Your part is the endless band that prints the month on a hand stamp: twelve three-letter names, at least 3.5 mm high.

It runs round an eight-sided drum, 13.4 mm across flats, with a 1 mm round rib on each corner, 0.35 mm proud. It then passes over a fixed bar, 5.4 mm wide with R0.5 edges, whose flat outer face is 20 mm from the drum's axis. One flat of the drum is one month. Discs either side leave 6.8 mm of width. The frame ends at 20.5 mm, and the type must stand at least 1 mm beyond.

A cotton lining, 0.2 mm thick, is bonded inside, carries the pull and slides on the bar. The band's own tension must hold the setting, yet a fingertip has to move it with 8 N.

It meets stamp ink and room air, always stretched, for ten years. 50,000 a year.

Type prints evenly only from a flat backing, so the band is twelve flat blocks joined by thin hinges. The drum's flats set the pitch at about 6 mm. Each block is 4.8 mm long, with a 0.5 mm lug behind it. The drum's ribs drive between the lugs.

The hinges have 0.4 mm of rubber over the cotton and fold easily. The blocks stay stiff and must tip over the bar's edge, which makes the click. For tension, the loop is moulded 3.5% short. The finger force needs a test.

Nitrile rubber stands the ink, and PVC blended in protects the stretched hinges from ozone. It is vulcanized on the lining, in its fitted outline.

The letters are 4 mm high and mirrored, and stand 0.7 mm above the block with 15° of draft. Their faces stand 2.3 mm beyond the frame. The band is 6.5 mm wide, which leaves 0.3 mm of play between the discs.

The model, in CadQuery:

```python
"""Month band."""

from math import atan2, cos, degrees, radians, sin, tan
import cadquery as cq

AXLE_Z = -17.5
BRIDGE_Z = -37.5
FLANGE_T = 1.2
MONTH_W = 8
BAND_PLAY = 0.3
DRUM_AF, FLATS = 13.4, 8  # a block lies on each flat of the drum
HINGE_T, BLOCK_T, TYPE_T = 1.1, 2.1, 2.8
BLOCK_L, BLOCK_ANGLE = 4.8, 83
FOLD_R, FOLD_X = 0.9, 3.1  # the hinges beside the bridge fold this far from its middle
LUG_H, LUG_ANGLE = 0.5, 70
TAPE_T = 0.2  # a lining of bias-cut cotton carries the pull, 0.5 N a mm of width, and slides on the bridge
STRETCH = 0.035  # a band is drawn unstretched, reaching into drum and bridge; fitted, it is this much longer
SEAM_W, SEAM_H, SEAM_X = 0.35, 1.9, 2.8  # two ribs across the hinge where the tape laps
TYPE_H = 4
STROKE = 0.4
TYPE_DRAFT = 15
MONTH_TYPE_W = 1.7
MONTHS = "JUL AUG SEP OCT NOV DEC JAN FEB MAR APR MAY JUN".split()
GLYPHS = {
    "0": "10 30 41 47 38 18 07 01 10", "1": "16 28 20", "2": "07 18 38 47 45 01 00 40",
    "3": "07 18 38 47 45 34 43 41 30 10 01,24 34", "4": "30 38 02 42", "5": "48 08 05 35 44 41 30 10 01",
    "6": "47 38 18 07 01 10 30 41 44 35 05", "7": "08 48 10", "9": "01 10 30 41 47 38 18 07 04 13 43",
    "8": "14 05 07 18 38 47 45 34 14 03 01 10 30 41 43 34", "-": "04 44", "A": "00 04 28 44 40,03 43",
    "B": "34 45 47 38 08 00 30 41 43 34 04", "C": "47 38 18 07 01 10 30 41", "D": "00 08 28 46 42 20 00",
    "E": "48 08 00 40,04 34", "F": "48 08 00,04 34", "G": "47 38 18 07 01 10 30 41 44 24",
    "J": "48 41 30 10 01 02", "L": "08 00 40", "M": "00 08 24 48 40", "N": "00 08 40 48",
    "O": "10 30 41 47 38 18 07 01 10", "P": "00 08 38 47 45 34 04", "R": "00 08 38 47 45 34 04,24 40",
    "S": "47 38 18 07 05 43 41 30 10 01", "T": "08 48,28 20", "U": "08 01 10 30 41 48",
    "V": "08 20 48", "Y": "08 24 48,24 20"}
STEP = 360 / FLATS  # of a wheel, for one place
PITCH_T = LUG_H + TAPE_T / 2  # the middle of the tape in a hinge, where a band keeps its length
LOOP_Y = (DRUM_AF / 2 + BRIDGE_Z - AXLE_Z) / 2  # the middle of a band, from the axle


def band_corners():
    """Where a band folds, from its seam on: the axle at the origin, the bridge toward -y."""
    radius, middle = (DRUM_AF / 2 + PITCH_T) / cos(radians(STEP / 2)), cq.Vector(0, LOOP_Y, 0)
    angles = [radians((k + 0.5) * STEP) for k in range(FLATS)]
    drum = [cq.Vector(radius * cos(a), radius * sin(a), 0) for a in angles]
    bridge = [cq.Vector(x, BRIDGE_Z - AXLE_Z - PITCH_T, 0) for x in (-FOLD_X, FOLD_X)]
    return [middle + (corner - middle) * (1 / (1 + STRETCH)) for corner in drum[:5] + bridge + drum[-1:]]


def loop(height):
    """The outline of all that a band encloses up to a height, drawn from the seam on."""
    corners = band_corners()
    count, rise = len(corners), height - PITCH_T
    radius = FOLD_R + rise
    # the outward normal of each side
    normals = [(corners[(k + 1) % count] - corners[k]).normalized().cross(cq.Vector(0, 0, 1)) for k in range(count)]
    seam = (corners[0] + corners[1]) * 0.5 + normals[0] * rise
    outline = cq.Workplane("XY").moveTo(seam.x, seam.y)
    for k in range(1, count + 1):
        before, after = normals[k - 1], normals[k % count]
        centre = corners[k % count] - (before + after) * (FOLD_R / (1 + before.dot(after)))
        start = centre + before * radius
        top = centre + (before + after).normalized() * radius
        end = centre + after * radius
        outline = outline.lineTo(start.x, start.y).threePointArc((top.x, top.y), (end.x, end.y))
    return outline.close()


def stations():
    """The middle of each lug's face, evenly spaced from the seam on, with y outward."""
    path = loop(PITCH_T).val()
    places = []
    for k in range(len(MONTHS)):
        spot, along = path.positionAt(k / len(MONTHS)), path.tangentAt(k / len(MONTHS))
        plane = cq.Plane(origin=(spot.x, spot.y, 0), xDir=(-along.x, -along.y, 0), normal=(0, 0, 1))
        places.append(plane.location * cq.Location((0, -PITCH_T, 0)))
    return places


def lug(sunk, width):
    """A lug behind a block, widening outward."""
    outer = BLOCK_L / 2 - sunk * tan(radians(LUG_ANGLE / 2))
    inner = outer - LUG_H / tan(radians(LUG_ANGLE))
    return (
        cq.Workplane("XY")
        .polyline([(-inner, sunk), (inner, sunk), (outer, sunk + LUG_H), (-outer, sunk + LUG_H)])
        .close()
        .extrude(width / 2, both=True)
        .val()
    )


def band_body(lining, width):
    """Twelve like, flat blocks on a thin web, each with a lug behind it, less a lining that laps under the first."""
    places, base = stations(), LUG_H + TAPE_T
    web = loop(HINGE_T).extrude(width / 2, both=True).cut(loop(LUG_H + lining).extrude(width / 2, both=True))

    top = BLOCK_L / 2 - (BLOCK_T - base) / tan(radians(BLOCK_ANGLE))
    block = (
        cq.Workplane("XY")
        .polyline([(-BLOCK_L / 2, base), (BLOCK_L / 2, base), (top, BLOCK_T), (-top, BLOCK_T)])
        .close()
        .extrude(width / 2, both=True)
        .val()
    )
    blocks = [block.moved(place) for place in places]

    lugs = [lug(2 * lining, width).moved(places[0])]
    lugs += [lug(lining, width).moved(place) for place in places[1:]]

    ribs = [
        cq.Workplane("XY")
        .moveTo(x, (SEAM_H + base) / 2)
        .slot2D(SEAM_H - base, SEAM_W, 90)
        .extrude(width / 2, both=True)
        .val()
        .moved(places[k])
        for k, x in ((0, SEAM_X), (-1, -SEAM_X))
    ]
    return (
        web.union(cq.Workplane("XY").newObject(lugs))
        .union(cq.Workplane("XY").newObject(blocks))
        .union(cq.Workplane("XY").newObject(ribs))
    )


def glyph(character, width):
    """One character, mirrored so that it prints the right way round, and spreading down from its face."""
    step_x, step_y = (width - STROKE) / 4, (TYPE_H - STROKE) / 8
    depth = TYPE_T - BLOCK_T
    foot = STROKE + 2 * depth * tan(radians(TYPE_DRAFT))  # the width of a stroke on its block
    part = None
    for stroke in GLYPHS[character].split(","):
        points = [cq.Vector((2 - int(x)) * step_x, (int(y) - 4) * step_y, 0) for x, y in stroke.split()]
        for a, b in zip(points, points[1:]):
            middle, run = (a + b) * 0.5, b - a
            bar = (
                cq.Workplane("XY", origin=(0, 0, -depth))
                .moveTo(middle.x, middle.y)
                .slot2D(run.Length + foot, foot, degrees(atan2(run.y, run.x)))
                .extrude(depth, taper=TYPE_DRAFT)
            )
            part = bar if part is None else part.union(bar)
    return part.val()


def band_width(wheel_w):
    return wheel_w - FLANGE_T - BAND_PLAY


wheel_w = MONTH_W
words = MONTHS
letter_w = MONTH_TYPE_W

# An endless loop of flat blocks; it is cured with its thin hinges folded as fitted, not laid flat
font = {character: glyph(character, letter_w) for character in set("".join(words))}
face = cq.Plane(origin=(0, TYPE_T, 0), xDir=(0, 0, 1), normal=(0, 1, 0)).location
letters = [
    font[character].moved(place * face * cq.Location((((len(word) - 1) / 2 - k) * (letter_w + STROKE), 0, 0)))
    for place, word in zip(stations(), words)
    for k, character in enumerate(word)
]

result = band_body(TAPE_T, band_width(wheel_w)).union(cq.Workplane("XY").newObject(letters))
```
